On top of a robot's outer arm, one panel gathers the cable conduit and all connections for the gripper. Origin: conduit axis on the panel's outer face; u points to the arm's rear, v sideways; sizes in mm.

- Conduit fitting M32 x 1.5 at (0, 0), clamped by a nut; it tugs as the arm swings.
- Air unions: M12 at (-95, ±10), M10 at (-78, 0).
- 15-pin D-sub at (-60, 0), long side along v, fitted from behind; posts 33.3 apart.
- Push button M12 at (-41, -12); lamp 10 mm at (-41, 12).
- M4 nuts beneath: (-31, ±27.5) and (21, ±22) for the panel; (-77, ±24.5) and (-48, ±27.5) for the cover, whose screws pass through it.
- Room: u -115 to 42, v ±38.
- It must be earthed through its seats.
- Visible; 1,200 a year.

Nothing here needs a bend, so the panel is one flat piece of 2 mm DC01, cut by laser with every hole in the same pass. Steel suits the conduit's tug, and the fittings' nuts clamp it without crushing.

The outline wraps the fittings: round behind, with a radius of 34.5 mm, and narrowing to 48 mm at the front, where only two air unions stand side by side. All outer corners are rounded, since the edge is in view.

Threaded fittings get 0.2 to 0.5 mm of play. The D-sub's opening is 28.8 x 11.4, and its two post holes run into it as one slot 3.2 mm wide. Eight 4.5 mm holes take the M4 screws; four hold the panel and four let the cover's screws through to the same supports.

It is painted black, with the seats masked so that bare steel makes the earth contact.

CAD program (build123d, mm):

```python
"""User panel."""

from build123d import *

CLEAR = {3: 3.4, 4: 4.5, 5: 5.5}
SHEET = 2
GLAND_M = 32
PANEL_FRONT, PANEL_FRONT_W, PANEL_WIDE_AT, PANEL_R, PANEL_BACK = -110, 48, -50, 34.5, 37.5
PANEL_SCREWS = [(u, side * v) for u, v in ((-31, 27.5), (21, 22)) for side in (-1, 1)]
COVER_SCREWS = [(u, side * v) for u, v in ((-77, 24.5), (-48, 27.5)) for side in (-1, 1)]
PANEL_UNIONS = [(-95, -10), (-95, 10), (-78, 0)]  # two of 6 mm, one of 4 mm
PANEL_DSUB, PANEL_BUTTON, PANEL_LAMP = (-60, 0), (-41, -12), (-41, 12)
DSUB_CUT, DSUB_PITCH = (28.8, 11.4), 33.3  # D-sub, shell size A, mounted from behind
UNION_M = {6: 12, 4: 10}


def both_sides(half):
    return half + [(x, -y) for x, y in half[::-1] if y]


def panel_outline(grow=0.0):
    r, half = PANEL_R + grow, PANEL_FRONT_W / 2 + grow
    centre = PANEL_BACK - PANEL_R
    with BuildSketch() as outline:
        with BuildLine():
            Polyline(*both_sides([(centre, r), (PANEL_WIDE_AT, r), (PANEL_FRONT - grow, half)]))
            ThreePointArc((centre, -r), (centre + r, 0), (centre, r))
        make_face()
        fillet(outline.vertices().group_by(Axis.X)[1], 150 + grow)
        fillet(outline.vertices().group_by(Axis.X)[0], 7 + grow)
    return outline.sketch


def holes(d, places):
    with Locations(*places):
        Circle(d / 2, mode=Mode.SUBTRACT)


def user_line_holes(unions, dsub, turn):
    """Three air unions and a 15-pin D-sub."""
    for place, tube in zip(unions, (6, 6, 4)):
        holes(UNION_M[tube] + 0.3, [place])
    with Locations(Location(dsub, turn)):
        RectangleRounded(*DSUB_CUT, 2, mode=Mode.SUBTRACT)
        SlotCenterToCenter(DSUB_PITCH, 3.2, mode=Mode.SUBTRACT)


def user_panel_flat():
    with BuildSketch() as flat:
        add(panel_outline())
        holes(GLAND_M + 0.5, [(0, 0)])
        holes(CLEAR[4], PANEL_SCREWS + COVER_SCREWS)
        user_line_holes(PANEL_UNIONS, PANEL_DSUB, 90)
        holes(12.2, [PANEL_BUTTON])
        holes(10.2, [PANEL_LAMP])
    return flat.sketch


with BuildPart() as panel:
    extrude(user_panel_flat(), amount=SHEET, dir=(0, 0, -1))

result = panel.part
```
